- Carries the jaws that lift vials in a sampler's arm: 57 mm of vertical travel at 60 mm/s, without grease.
- Datum: the guide rod's axis, and the underside of the lead screw's nut seat.
- Guide rod: 3 mm, ground.
- Lead screw: 13.5 mm further into the arm; brass nut with a knurled body, 6 mm across and 3.5 mm long, above a flange 7.4 mm across and 1.2 mm thick that bears on the seat from below.
- The arm's front wall, 2.5 mm thick, begins 3 mm outside the rod. The slide reaches out through a slot 3.6 mm wide.
- Jaws: a flat back 23.5 mm outside the rod, held by two 2.2 mm thread-forming screws, 14.5 and 4.5 mm below the datum.
- A sensor board to the left, 15.6 mm from the rod, reads a 4 x 2 mm magnet 4 mm above the datum.
- Loads: jaws and vial 0.25 N; the screw can push 7 N.
- 3,000 a year.

Dry running on a steel rod suggests polyamide, and moulding gives sleeve, nut seat and jaw plate in one light piece.

The screw pushes 13.5 mm beside the rod, which could jam a short sleeve. With a friction of 0.2 the sleeve must be longer than 2 × 0.2 × 13.5 = 5.4 mm; it is 17.5 mm long. Its bore is 3.15 mm.

A web 3 mm thick passes the slot with 0.3 mm on each side, and so also limits the slide's swing round the rod. The slot's outer edge is only 5.5 mm from the rod, so the web touches after about 3°, or 1.3 mm at the jaws' back; within that, the nut on the lead screw steadies the slide. Outside, it ends in a plate 5 mm thick and 8 mm wide, with two 1.7 mm holes in which the jaws' screws cut their own thread.

The brass nut is melted into a 5.6 mm hole from below. Its flange takes the push upward, and its knurl must hold it against turning and the push downward. The knurl bites (6 − 5.6) / 2 = 0.2 mm deep; in a 5.92 mm hole it would bite only 0.04 mm, which the scatter of a moulded hole can use up. A boss brings the magnet out to 10 mm from the rod, near the sensor board.

The part in FreeCAD (millimetres):

```python
"""Gripper slide. x runs outward along the arm, y to its left and z up; the brief's datum lies at x = 59.5, y = 0, z = 259.5."""

import math
import FreeCAD as App
import Part
from FreeCAD import Vector

WALL = 2.5
FINE_DRAFT = 0.6
SMALL_PILOT = 1.7
MAGNET_H = 2
MAGNET_SEAT = 4.1
THIN_ROD_D = 3
THIN_ROD_RUN = THIN_ROD_D + 0.15
LUG_T = 3.5
NOSE_X = 65
SCREW_X = 46
LIFT_ROD_X = 59.5
SHELF_Z, SLIDE_TOP, WEB_T, LIFT_NUT_D = 259.5, 277, 3, 6
SLIDE_MAGNET = (LIFT_ROD_X - 0.3, 263.5)
SLIDE_MAGNET_Y = 10
JAW_PLATE_X = 83
GRIP_SCREWS = [(0, z) for z in (245, 255)]


def lug(x0, x1, half_width, height, r):
    """A block standing on the shelf, with its two upright edges at x0 rounded."""
    block = Part.makeBox(x1 - x0, 2 * half_width, height, Vector(x0, -half_width, SHELF_Z))
    edges = [e for e in block.Edges if e.BoundBox.XMax < x0 + 0.01 and e.BoundBox.ZLength > 1]
    return block.makeFillet(r, edges)


def drafted_pin(d, start, end):
    """A round pin along y at the magnet; it is true at start and narrows by the draft."""
    length = abs(end - start)
    tip = d / 2 - length * math.tan(math.radians(FINE_DRAFT))
    x, z = SLIDE_MAGNET
    return Part.makeCone(d / 2, tip, length, Vector(x, start, z), Vector(0, end - start, 0))


SLIDE_PLATE_T, SLIDE_FOOT = 5, 240

nose, plate = NOSE_X - WALL - 0.3, JAW_PLATE_X - SLIDE_PLATE_T

corners = [(nose - 1, SHELF_Z), (plate, SHELF_Z), (plate, SLIDE_FOOT), (JAW_PLATE_X, SLIDE_FOOT),
           (JAW_PLATE_X, 274), (NOSE_X + 3, 274), (NOSE_X, SLIDE_TOP), (nose - 1, SLIDE_TOP)]
points = [Vector(x, -WEB_T / 2, z) for x, z in corners]
web = Part.Face(Part.makePolygon(points + points[:1])).extrude(Vector(0, WEB_T, 0))

slide = web.multiFuse([
    Part.makeBox(SLIDE_PLATE_T, 8, 260 - SLIDE_FOOT, Vector(plate, -4, SLIDE_FOOT)),
    lug(SCREW_X - 5, nose, 5, LUG_T, 4.5),
    lug(LIFT_ROD_X - 3, nose, 3, SLIDE_TOP - SHELF_Z, 2.9),
    drafted_pin(5.9, 0, SLIDE_MAGNET_Y),
]).removeSplitter()

magnet_x, magnet_z = SLIDE_MAGNET
bore_h = SLIDE_TOP - SHELF_Z + 2
cutters = [
    Part.makeCylinder(MAGNET_SEAT / 2, MAGNET_H, Vector(magnet_x, SLIDE_MAGNET_Y, magnet_z), Vector(0, -1, 0)),
    drafted_pin(3, SLIDE_MAGNET_Y, 3.5),
    Part.makeCylinder(THIN_ROD_RUN / 2, bore_h, Vector(LIFT_ROD_X, 0, SHELF_Z - 1)),
    Part.makeCylinder((LIFT_NUT_D - 0.4) / 2, bore_h, Vector(SCREW_X, 0, SHELF_Z - 1)),  # the nut's knurl melts 0.2 into the wall
]
for y, z in GRIP_SCREWS:
    cutters.append(Part.makeCylinder(SMALL_PILOT / 2, SLIDE_PLATE_T, Vector(plate, y, z), Vector(1, 0, 0)))
for cutter in cutters:
    slide = slide.cut(cutter)

result = slide.removeSplitter()
Part.show(result)
```
